One hose brings air to a therapy glove and five take it on to the digits. Design the piece that joins them inside a flat box on the back of the hand.

Origin at the middle of the piece, x across the hand, y toward the fingers. Four hoses leave toward +y at x −27, −9, 9 and 27. Toward −y, the supply comes in at x 6 and the thumb's hose leaves at x −6. All are silicone, 7 mm outside and 4 mm inside. Ribs of the box clamp them 6.8 mm from the x axis, so the hoses must be on their barbs there with the ridge further out.

The box has half-round seats of 8.3 mm at x ±18, and leaves 65 mm in x and 16 mm to each side in y. Open ends can be shut with welded ABS caps, which have a 4.7 mm spigot and a 7 mm flange.

Pressure runs from −80 to +140 kPa. The lines to the digits are 2.5 mm in bore. 20,000 a year.

A straight tube with six barbs joins all the lines in one piece. It is 8 mm outside, to lie in the seats, and 61 mm long, which leaves room for a cap at each end.

The bore is 5 mm at the ends and narrows to 4.3 mm in the middle. That is the draft for two long cores that meet there; a single core would be twice as long. The ends stay open for the cores, and the caps close them.

Each barb begins 5 mm from the axis on a 6 mm boss and is 6.5 mm long. Its ridge lies 9 mm out, so the box's ribs clamp the hose behind it. Shanks are 5 mm and ridges 5.8 mm, for a 4 mm hose. Outlets have the digits' 2.5 mm bore; the inlet has 3.2 mm, as it carries the air for all five.

ABS welds to the caps. The piece is injection moulded, parted through the barbs.

The part in FreeCAD (millimetres):

```python
"""Distributor. A tube with four barbs to the front, and the inlet and the thumb's barb to the rear."""

import FreeCAD as App
import Part
from FreeCAD import Vector

BARB_L, BARB_D, BARB_RISE, BARB_CONE, BARB_LIP = 6.5, 5, 0.4, 2.5, 0.8
AIR_BORE = 2.5
VALVE_BOSS_D = 6
PORT_PITCH = 18
FRONT_PORTS = {name: (1.5 - k) * PORT_PITCH for k, name in enumerate(("little", "ring", "middle", "index"))}
REAR_PORT_X, SUPPLY_BORE = 6, 3.2  # the inlet barb takes any tug on the hose
SUPPLY_PORT, THUMB_PORT = REAR_PORT_X, -REAR_PORT_X
RAIL_D = 8
RAIL_BORE = 5
RAIL_HALF = 30.5
RAIL_BOSS = 5
RAIL_WAIST = 4.3
RAIL_PORTS = [(x, 1, AIR_BORE) for x in FRONT_PORTS.values()] + [(SUPPLY_PORT, -1, SUPPLY_BORE), (THUMB_PORT, -1, AIR_BORE)]


def barb_profile(root, direction=1, bore=AIR_BORE):
    """(radius, y) from a barb's root to its tip."""
    r = BARB_D / 2
    steps = [(r, 0), (r, BARB_L - BARB_CONE - 0.2), (r + BARB_RISE, BARB_L - BARB_CONE), (bore / 2 + BARB_LIP, BARB_L)]
    return [(r, root + direction * y) for r, y in steps]


def rail_bore():
    """It narrows from both ends toward the middle."""
    left = Part.makeCone(RAIL_BORE / 2, RAIL_WAIST / 2, RAIL_HALF, Vector(-RAIL_HALF, 0, 0), Vector(1, 0, 0))
    right = Part.makeCone(RAIL_WAIST / 2, RAIL_BORE / 2, RAIL_HALF, Vector(0, 0, 0), Vector(1, 0, 0))
    return left.fuse(right)


room = rail_bore()
rail = Part.makeCylinder(RAIL_D / 2, 2 * RAIL_HALF, Vector(-RAIL_HALF, 0, 0), Vector(1, 0, 0))
bosses = []
for x, direction, bore in RAIL_PORTS:
    profile = [(0, 0), (VALVE_BOSS_D / 2, 0), (VALVE_BOSS_D / 2, direction * (RAIL_BOSS - 0.1)), *barb_profile(direction * RAIL_BOSS, direction, bore),
               (0, direction * (RAIL_BOSS + BARB_L + 0.05))]
    points = [Vector(x + r, y, 0) for r, y in profile]
    face = Part.Face(Part.makePolygon(points + points[:1]))
    bosses.append(face.revolve(Vector(x, 0, 0), Vector(0, 1, 0), 360))
rail = rail.multiFuse(bosses).removeSplitter()
rail = rail.cut(room)
for x, direction, bore in RAIL_PORTS:
    rail = rail.cut(Part.makeCylinder(bore / 2, RAIL_BOSS + BARB_L + 1, Vector(x, 0, 0), Vector(0, direction, 0)))

result = rail.removeSplitter()
Part.show(result)
```
